Please design the floor of a cupboard's lower compartment. It also has to back a moulding that runs across the front at floor level.

Take the cupboard's middle, the front of its face frame and the room's floor as datums. The sides have grooves from 10 to 30.2 mm high, with their floors 851 apart. The frame's two pine stiles are 22 thick and 115 wide, with inner edges 645 apart and square back corners. They are fixed at their outer edges and move 1.1% across their width in a year. Between them nothing else fills the front, and the moulding needs wood there, flush with the frame. The back boards begin 437 behind the frame's front. The door's lower edge passes at 32.5.

The load is 250 N, spread. Yearly number: 120.

The grooves call for a 20 mm board. I make it from three pine boards, edge-glued with the grain from side to side, then sawn to size and notched on the router. Over the 835 or so between the sides it sags about 0.8 mm under 250 N, well clear of the floor 10 mm below.

The main panel is 851 x 415 and fills the space behind the stiles. A tongue of the same board, 22 deep, comes forward between them as a sill, so the moulding gets its backing without another piece.

The sill is 643.5 wide, which leaves 0.75 at each stile. A stile swells 115 × 1.1% / 2 = 0.6 mm from its middle state, so it does not press on the sill.

A router cannot cut a sharp inside corner, and the stiles' back corners are square. So each notch ends in a half-round relief of 3.2 mm radius, cut back into the panel.

The part in FreeCAD (millimetres):

```python
"""Bottom.

x = 0 is the cupboard's middle. y = 0 is the frame's back, 22 behind its front, and y runs toward the cupboard's back.
z = 0 is the board's underside, 10 above the room's floor.
"""

import FreeCAD as App
import Part
from FreeCAD import Vector

WIDTH = 875
DEPTH = 450
BOARD = 20  # sides, top, divider and bottom
HOUSING = 8  # depth of the sides' cross grooves
SILL_PLAY = 1.5  # the stiles swell toward the bottom's sill
RELIEF = 3.2  # the cutter's radius, left in an inside corner or run out past it
BACK = 13
FRAME, STILE = 22, 115
OPENING = WIDTH - 2 * STILE
SPAN = WIDTH - 2 * (BOARD - HOUSING)
INSIDE = DEPTH - FRAME - BACK

sill = (OPENING - SILL_PLAY) / 2  # half the sill between the stiles

left = Part.makePolygon([
    Vector(-SPAN / 2, INSIDE, 0),
    Vector(-SPAN / 2, 0, 0),
    Vector(-sill - 2 * RELIEF, 0, 0),
])
left_relief = Part.Arc(
    Vector(-sill - 2 * RELIEF, 0, 0),
    Vector(-sill - RELIEF, RELIEF, 0),
    Vector(-sill, 0, 0),
).toShape()
front = Part.makePolygon([
    Vector(-sill, 0, 0),
    Vector(-sill, -FRAME, 0),
    Vector(sill, -FRAME, 0),
    Vector(sill, 0, 0),
])
right_relief = Part.Arc(
    Vector(sill, 0, 0),
    Vector(sill + RELIEF, RELIEF, 0),
    Vector(sill + 2 * RELIEF, 0, 0),
).toShape()
right = Part.makePolygon([
    Vector(sill + 2 * RELIEF, 0, 0),
    Vector(SPAN / 2, 0, 0),
    Vector(SPAN / 2, INSIDE, 0),
    Vector(-SPAN / 2, INSIDE, 0),
])

outline = Part.Wire(left.Edges + [left_relief] + front.Edges + [right_relief] + right.Edges)
bottom = Part.Face(outline).extrude(Vector(0, 0, BOARD))

result = bottom
Part.show(result)
```
